In the left hip clutch of a back-support exoskeleton, this ring turns with the trunk hub and slides 2 mm along the hip axis to pass 24.5 N m to a toothed mate; 500 are needed a year. Seen from outside, angles run counterclockwise from the hub's rear; the ring drives its mate that way, and overruns the other. Measured inward from the hub's web, the mate's tooth tips stand at 6.3 mm and their roots at 6.9, with 72 square-flanked saw teeth between radii 26.5 and 29; the hub offers a 30 mm boss with three lobes, 8 mm wide and reaching radius 21.5, at 95, 215 and 335 degrees, in a room of radius 32.6. The boss keeps its 30 mm to a depth of 12 mm, a flange lies at 14, and between the lobes the springs' retainer leaves a hole of radius 17. At radius 19.5, three 6 × 3 mm magnets work through 7 mm holes in the web at 15, 135 and 255 degrees, and three 4 mm opening springs push from a depth of 10 mm at 55, 175 and 295; a switch lifts the ring at 20, 140 and 260 degrees with ramps between radii 29.6 and 32.35, whose crests stand at 2.7 mm.

Small teeth under 24.5 N m, and a ring that must never jam on its boss, settle most of this piece. It is milled from 42CrMo4; the teeth are hardened, and the bore is ground afterwards.

The body is 4.3 mm thick with teeth 0.6 high, which leaves a gap of 1.4 mm when open. Square flanks create no parting force, and 30 degree backs let the ring overrun. Each lobe takes about 24.5 / (3 × 0.0185) = 440 N.

So short a ring would tilt on a 30 mm boss. Three skirts between the lobes lengthen the guide by 7 mm, or by 5.7 when the clutch is closed, with only 0.04 mm of play a side; the lobes have 0.1, so the bore does the guiding.

The magnets sit just 0.8 mm deep and stand out of the steel, into the web's holes. Pockets 2.5 mm deep hold the springs. Three tabs reach radius 32.2, over the ramps; their undersides lie at 2.5 mm, so the switch lifts the ring evenly.

CAD program (FreeCAD, mm):

```python
"""Left sliding ring. z points outward along the hip axis; the hub's web lies at z = -4.5, so that a depth of 2.5 from it is z = -7."""

import FreeCAD as App
import Part
from FreeCAD import Vector
import math

BOSS_R = 15
LOBE_AT = (95, 215, 335)
LOBE_W = 8
LOBE_R = 21.5
RING_R = 29
TOOTH_R = 26.5
TEETH = 72
TOOTH_GAP = 1.5
TOOTH_H = 0.6
TOOTH_LAND, TOOTH_RAMP, TOOTH_LAG = 0.15, 30, 1  # flat on the tips; slope of the backs; degrees that the sliding teeth trail the fixed ones by
SLIDER_Z = (-8.8, -4.5)
TABS, TAB_R, TAB_W, TAB_T, RING_PLAY = (20, 140, 260), 32.2, 8, 2.5, 0.1
GUIDE_R, GUIDE_END, GUIDE_ARC, GUIDE_PLAY = 16.6, -15.8, (22, 98), 0.04  # skirts between the lobes keep the ring square
MAGNET_D = 6
MAGNET_R = 19.5
MAGNET_AT = (15, 135, 255)
MAGNET_SEAT = 0.8
RETURN_AT = (55, 175, 295)
RETURN_D = 4
RETURN_DEEP = 2.5

ORIGIN = Vector(0, 0, 0)
AXIS = Vector(0, 0, 1)


def polar(r, angle):
    return r * math.cos(math.radians(angle)), r * math.sin(math.radians(angle))


def turn(shape, angle):
    return shape.rotated(ORIGIN, AXIS, angle)


def upright(shape):
    """The edges that run along z."""
    return [e for e in shape.Edges if e.BoundBox.ZLength > 1]


def sector(r0, r1, a0, a1, z0, z1, radius):
    """Part of a ring, with its corners rounded."""
    inner = Part.makeCircle(r0, Vector(0, 0, z0), AXIS, a0, a1)
    outer = Part.makeCircle(r1, Vector(0, 0, z0), AXIS, a0, a1)
    start = Part.makeLine(Vector(*polar(r0, a0), z0), Vector(*polar(r1, a0), z0))
    end = Part.makeLine(Vector(*polar(r1, a1), z0), Vector(*polar(r0, a1), z0))
    solid = Part.Face(Part.Wire([outer, end, inner, start])).extrude(Vector(0, 0, z1 - z0))
    return solid.makeFillet(radius, upright(solid))


def splines(play, bore_play, z0, z1):
    """The hub's boss with its three lobes, or with play the sliding ring's bore."""
    boss = turn(Part.makeCylinder(BOSS_R + bore_play, z1 - z0, Vector(0, 0, z0)), LOBE_AT[0])
    width = LOBE_W + 2 * play
    lobe = Part.makeBox(LOBE_R + play, width, z1 - z0, Vector(0, -width / 2, z0))
    solid = boss.multiFuse([turn(lobe, a) for a in LOBE_AT]).removeSplitter()
    corners = [e for e in upright(solid) if math.hypot(e.CenterOfMass.x, e.CenterOfMass.y) > LOBE_R]
    solid = solid.makeFillet(1.6 + play, corners)
    roots = [e for e in upright(solid) if math.hypot(e.CenterOfMass.x, e.CenterOfMass.y) < BOSS_R + 1]
    return solid.makeFillet(1.8, roots)


def face_teeth(blank, root, tip, phase):
    """Saw teeth. The first one's square, radial flank stands at phase; its ramp lies clockwise of it, and ends at the next gap, low enough that ramp meets ramp."""
    x0, length = TOOTH_R - 0.5, RING_R - TOOTH_R + 1.5
    angles = [phase + k * 360 / TEETH for k in range(TEETH)]

    recess = Part.makeCylinder(TOOTH_R, root - tip, Vector(0, 0, tip))
    gap = Part.makeBox(length, TOOTH_GAP, root - tip, Vector(x0, 0, tip))
    blank = blank.cut([recess] + [turn(gap, a) for a in angles])

    slope = math.tan(math.radians(TOOTH_RAMP))
    reach = 1.1  # just into the next gap
    low = tip - TOOTH_LAND * slope
    corners = [Vector(x0, 0, low), Vector(x0, -reach, low + reach * slope), Vector(x0, -reach, low)]
    wedge = Part.Face(Part.makePolygon(corners + corners[:1])).extrude(Vector(length, 0, 0))
    return blank.cut([turn(wedge, a) for a in angles])


def make_sliding_ring():
    bottom, top = SLIDER_Z
    tip = bottom - TOOTH_H

    # disc with its tabs
    ring = Part.makeCylinder(RING_R, top - tip, Vector(0, 0, tip))
    tab = Part.makeBox(TAB_R - 20, TAB_W, TAB_T, Vector(20, -TAB_W / 2, top - TAB_T))
    ring = ring.multiFuse([turn(tab, a) for a in TABS]).removeSplitter()
    ring = ring.makeFillet(1.6, [e for e in upright(ring) if abs(e.Length - TAB_T) < 1e-4])

    ring = face_teeth(ring, bottom, tip, -TOOTH_LAG)
    ring = ring.cut(splines(RING_PLAY, GUIDE_PLAY, tip, top))

    # magnet seats on top, return magnets' holes below
    holes = [Part.makeCylinder((MAGNET_D + 0.05) / 2, MAGNET_SEAT, Vector(*polar(MAGNET_R, a), top - MAGNET_SEAT)) for a in MAGNET_AT]
    holes += [Part.makeCylinder((RETURN_D + 0.5) / 2, RETURN_DEEP, Vector(*polar(MAGNET_R, a), bottom)) for a in RETURN_AT]
    ring = ring.cut(holes)

    guide = sector(BOSS_R + GUIDE_PLAY, GUIDE_R, GUIDE_ARC[0], GUIDE_ARC[1], GUIDE_END, bottom, 0.5)
    return ring.multiFuse([turn(guide, a) for a in LOBE_AT]).removeSplitter()


result = make_sliding_ring()
Part.show(result)
```
